Each fibre port of a gigabit transceiver needs a part that guides an LC plug's 1.25 mm ferrule onto a fixed fibre stub and takes its 5 N thrust; with two per module, that is 400,000 a year. Distances run along the fibre from the ferrule's end face, in mm. A snout 2.9 in diameter reaches 4.0 forward into the plug. A zirconia split sleeve, 1.62 outside when fitted, lies from 3.5 ahead to 1.5 behind and must float; the stub's collar, 2.02 in diameter, sits from 1.6 to 2.6 behind. The body's bulkhead, from 0.2 ahead to about 0.85 behind, has a slot 3.1 wide, with a port 4.64 square before it. A steel piece with a 2.0 aperture is laser welded behind, after sliding sideways for alignment.

Welding and a true bore settle it: stainless steel 304, turned from bar in one chucking with the rear end outward, so that snout and stub seat share one axis.

The sleeve's chamber is 1.70 mm in diameter, which leaves 0.04 mm all round. The sleeve can then centre itself on the stub. It goes in from the rear, and a 1.35 mm mouth at the front keeps it in while letting the ferrule through. Behind the chamber, a 2.0 mm seat gives the stub's collar 0.02 mm of press.

Outside, a neck 3.0 mm in diameter and 1.3 mm long drops into the bulkhead's slot with about 0.2 mm of end play. The 4.2 mm flange before it fits the port and carries the plug's thrust into the bulkhead. The rear flange has the same diameter. Its flat end, 2.6 mm behind the ferrule's face, is the land for sliding and welding.

The part in CadQuery (millimetres):

```python
"""Receptacle."""

import cadquery as cq

SNOUT_D = 2.9
SNOUT_L = 4.0
FLANGE_D, FLANGE_AT, NECK_D, NECK = 4.2, -1.0, 3.0, (-0.25, 1.05)
MOUTH_D = 1.35
MOUTH_L = 0.4
CHAMBER_D = 1.7
COLLAR_D, COLLAR_AT, RECEPTACLE_END = 2.0, 1.6, 2.6


def turned(*corners):
    """A solid of revolution about z through (diameter, z) corners."""
    return (
        cq.Workplane("XZ")
        .polyline([(d / 2, z) for d, z in corners])
        .close()
        .revolve(360, (0, 0), (0, 1))
    )


result = turned(
    (SNOUT_D - 0.4, -SNOUT_L),
    (SNOUT_D, 0.2 - SNOUT_L),
    (SNOUT_D, FLANGE_AT),
    (FLANGE_D, FLANGE_AT),
    (FLANGE_D, NECK[0]),
    (NECK_D, NECK[0]),
    (NECK_D, NECK[1]),
    (FLANGE_D, NECK[1]),
    (FLANGE_D, RECEPTACLE_END),
    (COLLAR_D, RECEPTACLE_END),
    (COLLAR_D, COLLAR_AT),
    (CHAMBER_D, COLLAR_AT),
    (CHAMBER_D, MOUTH_L - SNOUT_L),
    (MOUTH_D, MOUTH_L - SNOUT_L),
    (MOUTH_D, -SNOUT_L),
)
```
